A warehouse robot stands partly on two rockers, each carrying a drive wheel and a caster. This pin is the pivot of one rocker.

Measured inward from the outer face of the outer chassis lug:
- outer lug 0 to 17.8 mm, inner lug 64.2 to 76 mm, both reamed in line to 20 mm;
- rocker boss 18 to 64 mm, with a lined bush of 20.03 mm bore and 20 mm length at each end;
- an M6 thread comes down into the outer lug's hole, 9 mm from the datum, for a set screw.

The rocker swings 2.6° each way, all day. Allow 5.4 kN on the pin: all the front weight on one side while the robot brakes. The wheel stands 73.5 mm outside the boss's middle, so its share of 1.9 kN also tilts the boss with 140 N m. It must neither turn nor creep out, and must come out from the outer side when bushes are changed. Floors are dusty and often wet. 2,000 a year.

The bushes turn on the pin, so its surface must be hard and smooth. I turn it from quenched and tempered 42CrMo4 and grind it for a finished size of 19.97 mm, which slides into the reamed lugs and runs in the bushes. Left bare, this steel would fall short: it has only about 300 HV and rusts on wet floors, and rust would wear the bushes' lining and make the pin stick in the lugs. So the pin is nitrocarburised, polished and oxidised after grinding. That gives a skin of over 600 HV that resists rust. The skin adds about 0.01 mm to the diameter, which the grinding allows for.

Strength is no problem at this diameter. With the tilt, the outer bush bears 8.1 kN and the inner one 2.7 kN the other way. The outer lug then takes 4.9 kN, about 19 mm from the outer bush's middle: 93 N m, or 118 MPa. The outer bush sees 8,100/(20 × 20) = 20 MPa.

The length is 76 mm, flush with both lugs. A groove 7 mm wide and 18 mm in diameter is centred 9 mm from the outer end. The set screw bears in it and stops the pin from turning and from sliding, and any burr it raises stays below the ground surface. The groove lies inside the outer lug, clear of the section that bends most.

An M6 thread in the outer end takes a puller. Both ends have 0.8 mm chamfers to enter the bushes.

The model, in FreeCAD:

```python
"""Rocker pin."""

import FreeCAD as App
import Part
from FreeCAD import Vector

PIN_D = 20
PIN_PLAY = 0.03
JOURNAL_D = PIN_D - PIN_PLAY  # finished size: nitrocarburised, polished and oxidised after grinding
ROCKER_PIN_GROOVE = (18, 7)
PULL_THREAD = 10
PIVOT_SPAN = 76
PIVOT_INNER_Y = 185
PIVOT_SCREW_Y = 252
PITCH = {3: 0.5, 4: 0.7, 5: 0.8, 6: 1, 8: 1.25, 10: 1.5, 12: 1, 22: 1}
TAP_DRILL = {4: 3.3, 5: 4.2, 6: 5, 8: 6.8, 10: 8.5, 12: 11}
PIVOT_OUTER_Y = PIVOT_INNER_Y + PIVOT_SPAN


def about(centre, width):
    return (centre - width / 2, centre + width / 2)


def turned(profile):
    """A solid of revolution about z from (radius, z) corners."""
    points = [Vector(x, 0, z) for x, z in profile]
    face = Part.Face(Part.makePolygon(points + points[:1]))
    return face.revolve(Vector(0, 0, 0), Vector(0, 0, 1), 360)


def drilled(d, z0, z1, at):
    return [Part.makeCylinder(d / 2, z1 - z0, Vector(x, y, z0)) for x, y in at]


def tapped(size, top, bottom, at):
    """Threads from top down to bottom, with their drilled holes three pitches deeper."""
    return drilled(size, bottom, top, at) + drilled(TAP_DRILL[size], bottom - 3 * PITCH[size], bottom, at)


ROCKER_PIN = (PIVOT_SPAN, PIVOT_OUTER_Y - PIVOT_SCREW_Y)


def necked_pin(length, neck):
    """With z = 0 on its outer end. A set screw bears in the groove; the thread takes a fitting rod or a puller."""
    r, root, (z0, z1) = JOURNAL_D / 2, ROCKER_PIN_GROOVE[0] / 2, about(-neck, ROCKER_PIN_GROOVE[1])
    pin = turned([(0, -length), (r - 0.8, -length), (r, 0.8 - length), (r, z0), (root, z0), (root, z1), (r, z1), (r, -0.8), (r - 0.8, 0), (0, 0)])
    return pin.cut(tapped(6, 0, -PULL_THREAD, [(0, 0)]))


result = necked_pin(*ROCKER_PIN)
Part.show(result)
```
